Design the second compound gear of a servo's train. The difficulty is what stands beneath it: a fixed bridge over the motor's pinion, 6.1 mm across up to z = 1.3, then a post of 3.4 mm up to z = 4.3. A 1.2 mm steel pin rises from the post. z counts from the gear's underside, on its axis; a fixed thrust face above lies at z = 9.6.

Both mates are on one axis, 9.0 mm away:
- The driver is a nylon pinion with 10 teeth, module 0.3, 25 degrees, shift +0.25, teeth 0.02 mm thicker than standard, up to z = 1.9. Reduction 5:1.
- The driven wheel is glass-filled nylon, 28 teeth, module 0.5, 22.5 degrees, shift -0.4, teeth 0.10 mm thinner than standard, z = 6.5 to 9.3. Reduction 3.5:1. Its own pinion, 7.3 mm across, fills z = 2.0 to 6.5.

Backlash 0.04 mm. Stall torque 0.05 N m, 700 rpm unloaded, greased. 200,000 a year.

The gear has to reach over the bridge, so it becomes a cup: the 50-tooth wheel at the rim below, the 8-tooth pinion on top. The room inside is 6.6 mm wide at its mouth and 4.4 mm high, which clears the bridge by over 0.2 mm a side and leaves 0.1 mm above the post. Outside, the cup is 8.6 mm across, about 1 mm clear of the neighbouring pinion.

Acetal suits it because both mates are nylons. At stall the small pinion carries 0.05 / 0.002 = 25 N. Its shift of +0.4 and teeth 0.06 mm thicker than standard strengthen the roots, at the stronger mate's expense.

The wheel is 1.5 mm thick and stays 0.5 mm below the next gear. The 1.23 mm bore runs 5.1 mm up through the pinion, long enough to keep the wide wheel from rocking. The part is injection moulded, with both sets of teeth in one half and three gates in dimples under the cup.

CAD program (build123d, mm):

```python
"""Second gear."""

from collections import namedtuple
from math import acos, cos, pi, radians, sin, tan
from build123d import *

BASE_H = 4.5
MIDDLE_H = 16
DECK_Z = BASE_H + MIDDLE_H
Stage = namedtuple("Stage", "module pinion wheel shift pressure_angle thinning")
STAGE_2 = Stage(0.3, 10, 50, 0.25, 25, -0.02)
STAGE_3 = Stage(0.5, 8, 28, 0.4, 22.5, -0.06)
BACKLASH = 0.04
END_PLAY = 0.1  # at each thrust face
WHEEL_GAP = 0.5  # between wheels that overlap; their end play takes 0.3 of it at most
GEAR_BORE = 1.23  # from a ground core pin, picked to size after trial shots
GATES = 3  # evenly round the gear, off its thrust faces; dimples sink their stubs
DIMPLE_D = 1.5
DIMPLE_H = 0.3
THRUST_H = 0.7
POST_H = 6.7
GEAR_1_FACE = 1.1
GEAR_2_FACE = 1.5
GEAR_2_CUP_D = 8.6
GEAR_2_ROOM_D = 6.6
GEAR_2_H = 9.5
GEAR_2_GATE_R = 4.4
LAST_FACE = 4  # length of the next gear's own pinion that meshes, z = 2.0 to 6.0; the cup ends there too, 0.5 below that gear's wheel
GEAR_1_Z = DECK_Z + THRUST_H + END_PLAY
GEAR_2_Z = GEAR_1_Z + GEAR_1_FACE + WHEEL_GAP
GEAR_3_Z = GEAR_2_Z + GEAR_2_FACE + WHEEL_GAP
GEAR_2_ROOM_H = DECK_Z + POST_H + END_PLAY - GEAR_2_Z
GEAR_2_CUP_H = GEAR_3_Z + LAST_FACE - GEAR_2_Z
UP = (Align.CENTER, Align.CENTER, Align.MIN)


def level(z):
    return Plane.XY.offset(z)


def polar(radius, angle):
    return radius * cos(angle), radius * sin(angle)


def gear_outline(stage, teeth, shift, thinning, turn):
    """Involute teeth with round roots; at turn = 0 a tooth points along +x."""
    module, alpha, pitch = stage.module, radians(stage.pressure_angle), 2 * pi / teeth
    base = module * teeth / 2 * cos(alpha)
    tip = module * (teeth / 2 + 1 + shift)
    root = tip - 2.25 * module
    start = max(base, root + 0.3 * module)

    def half(radius):
        at = acos(base / radius)
        return (pi / 2 + 2 * shift * tan(alpha) - thinning / module) / teeth + tan(alpha) - alpha - tan(at) + at

    flank = [(r, half(r)) for r in (start, (start + tip) / 2, tip)]
    with BuildSketch() as outline:
        with BuildLine():
            for k in range(teeth):
                a = (k + turn) * pitch
                ThreePointArc(*[polar(r, a - h) for r, h in flank])
                ThreePointArc(polar(tip, a - half(tip)), polar(tip, a), polar(tip, a + half(tip)))
                ThreePointArc(*[polar(r, a + h) for r, h in flank[::-1]])
                ThreePointArc(polar(start, a + half(start)), polar(root, a + pitch / 2), polar(start, a + pitch - half(start)))
        make_face()
    return outline.sketch


def wheel_outline(stage, undersize=0.0):
    return gear_outline(stage, stage.wheel, -stage.shift - undersize / stage.module, BACKLASH - stage.thinning, 0)


def pinion_outline(stage, turn=0.5):
    return gear_outline(stage, stage.pinion, stage.shift, stage.thinning, turn)


def gate_places(radius):
    return [polar(radius, 2 * pi * k / GATES) for k in range(GATES)]


def bore_outline(diameter, z0, z1, lead_in):
    """Half section of a bore that has a lead-in at z0, for a revolve."""
    way = 1 if z1 > z0 else -1
    with BuildSketch(Plane.XZ) as half:
        Polygon((0, z0), (diameter / 2 + lead_in, z0), (diameter / 2, z0 + way * lead_in), (diameter / 2, z1), (0, z1), align=None)
    return half.sketch


def bore(diameter, z0, z1, lead_in):
    with BuildPart() as tool:
        revolve(bore_outline(diameter, z0, z1, lead_in), Axis.Z)
    return tool.part


with BuildPart() as gear:
    extrude(wheel_outline(STAGE_2), GEAR_2_FACE)
    with BuildSketch(level(GEAR_2_FACE)):
        Circle(GEAR_2_CUP_D / 2)
    extrude(amount=GEAR_2_CUP_H - GEAR_2_FACE, taper=2)
    fillet(gear.edges().group_by(Axis.Z)[-1], 0.8)
    with BuildSketch(level(GEAR_2_CUP_H)):
        add(pinion_outline(STAGE_3))
    extrude(amount=GEAR_2_H - GEAR_2_CUP_H)
    with BuildPart(mode=Mode.SUBTRACT) as room:
        with BuildSketch():
            Circle(GEAR_2_ROOM_D / 2)
        extrude(amount=GEAR_2_ROOM_H, taper=2)
        fillet(room.edges().group_by(Axis.Z)[-1], 0.4)
    add(bore(GEAR_BORE, GEAR_2_ROOM_H, GEAR_2_H, 0.2), mode=Mode.SUBTRACT)
    with Locations(*gate_places(GEAR_2_GATE_R)):
        Cylinder(DIMPLE_D / 2, DIMPLE_H, align=UP, mode=Mode.SUBTRACT)

result = gear.part
```
